Batter and oil that run off a waffle iron must be caught and carried to the sink, without tools. The iron stands over a flat deck, 380 wide and 260 deep, on four 12 mm posts. Measured from the middle of the deck's front edge, the posts are at x ±131, 52 and 192 back. The iron's underside is 18 mm above the deck. Its dripping edges lie 32 mm back in front and at x ±158 on the sides, and a gutter brings the rest to x -149, 207 back. It must hold 200 ml, come out forwards and stand hot drips and washing up. Yearly need: 3,000.

The posts stand in the way of a plain tray, so this one is a U with a slot, 277 mm wide and open to the back. It clears the posts by 1.5 mm a side and leaves a strip in front and one down each side, under all the dripping edges.

It is 430 stainless, 1.2 mm, laser cut, folded, and welded at its corners. It measures 380 x 238, with a front rim of 29 mm and side rims that fall to 23 at the back. Lips along the back and round the slot are only 8 mm high, to pass through the 18 mm gap. They still hold about 35,300 mm² x 6.8 mm = 240 ml.

At the slot's two inner corners both lips would need the same bit of sheet. They therefore stop 10 mm short, with small reliefs, and a separate angle is welded into each corner.

The model, in FreeCAD:

```python
"""Tray. Three rims, and low lips folded up along the back and round the slot."""

import math

import FreeCAD as App
import Part
from FreeCAD import Vector

T, BEND_R = 1.2, 1.2  # sheet thickness and inside bend radius
BEND = BEND_R + T
SEAM = 0.2  # corners are drawn open; TIG closes them and they are dressed
BASE_W = 380
IRON_Y = 122
POST_D = 12
POSTS = [(x, y) for x in (-131, 131) for y in (-70, 70)]
TRAY_D, TRAY_H, TRAY_BACK_H, TRAY_R, DAM_H = 238, 29, 23, 6, 8
DAM_L, RELIEF = 10, 0.6  # at the slot's inner corners
SLOT_W = 2 * POSTS[-1][0] + POST_D + 3  # clears the posts
SLOT_Y = IRON_Y + POSTS[0][1] - POST_D / 2


def tray_lip(bent, straight, h=DAM_H):
    """A rim along x with its dry face on y = 0 and the floor toward +y; its bend and its wall each run from, to."""
    inner = BEND - BEND_R * math.sqrt(0.5)
    outer = BEND - BEND * math.sqrt(0.5)
    x = bent[0]
    a, b = Vector(x, BEND, 0), Vector(x, BEND, T)
    c, d = Vector(x, T, BEND), Vector(x, 0, BEND)
    profile = Part.Wire([
        Part.LineSegment(a, b).toShape(),
        Part.Arc(b, Vector(x, inner, inner), c).toShape(),
        Part.LineSegment(c, d).toShape(),
        Part.Arc(d, Vector(x, outer, outer), a).toShape(),
    ])
    bend = Part.Face(profile).extrude(Vector(bent[1] - bent[0], 0, 0))
    wall = Part.makeBox(straight[1] - straight[0], T, h - BEND, Vector(straight[0], 0, BEND))
    return bend.fuse(wall)


def turned(lip, angle, position):
    """A lip turned about z and put in its place."""
    return lip.rotated(Vector(0, 0, 0), Vector(0, 0, 1), angle).translated(Vector(*position))


FRONT_LIP_X, SIDE_LIP_Y = SLOT_W / 2 - DAM_L - SEAM, SLOT_Y + DAM_L + SEAM  # where the lips end at the slot's corners


def tray_floor():
    """The right half of the flat floor, with the slot and the reliefs of its lips left out."""
    x, y, deep = SLOT_W / 2, SLOT_Y, BEND + RELIEF
    right, back = BASE_W / 2 - BEND, TRAY_D - BEND
    points = [
        (0, BEND), (right, BEND), (right, back), (x + BEND, back),
        (x + BEND, SIDE_LIP_Y), (x + deep, SIDE_LIP_Y),
        (x + deep, SIDE_LIP_Y - RELIEF), (x, SIDE_LIP_Y - RELIEF),
        (x, y), (FRONT_LIP_X + RELIEF, y),
        (FRONT_LIP_X + RELIEF, y - deep), (FRONT_LIP_X, y - deep),
        (FRONT_LIP_X, y - BEND), (0, y - BEND),
    ]
    outline = Part.makePolygon([Vector(px, py, 0) for px, py in points + points[:1]])
    return Part.Face(outline).extrude(Vector(0, 0, T))


x, half = SLOT_W / 2, BASE_W / 2

# the side rims fall a little
points = [(0, 0), (TRAY_D, 0), (TRAY_D, TRAY_BACK_H), (T + SEAM, TRAY_H), (0, TRAY_H)]
outline = Part.makePolygon([Vector(0, py, pz) for py, pz in points + points[:1]])
side = Part.Face(outline).extrude(Vector(half, 0, 0))
top_back = [
    e for e in side.Edges
    if all(abs(v.Y - TRAY_D) < 1e-6 and abs(v.Z - TRAY_BACK_H) < 1e-6 for v in e.Vertexes)
]
side = side.makeFillet(TRAY_R, top_back)

front_rim = tray_lip((0, half - BEND), (0, half), TRAY_H)
side_rim = turned(tray_lip((BEND, TRAY_D - BEND), (T + SEAM, TRAY_D), TRAY_H), 90, (half, 0, 0)).common(side)

front_lip = turned(tray_lip((-FRONT_LIP_X, 0), (-FRONT_LIP_X, 0)), 180, (0, SLOT_Y, 0))
side_lip = turned(tray_lip((BEND - TRAY_D, -SIDE_LIP_Y), (T + SEAM - TRAY_D, -SIDE_LIP_Y)), -90, (x, 0, 0))
back_lip = turned(tray_lip((BEND - half, -x - BEND), (T + SEAM - half, -x)), 180, (0, TRAY_D, 0))

tray = tray_floor().multiFuse([front_rim, side_rim, front_lip, side_lip, back_lip])
tray = tray.fuse(tray.mirror(Vector(0, 0, 0), Vector(1, 0, 0))).removeSplitter()

result = tray
Part.show(result)
```
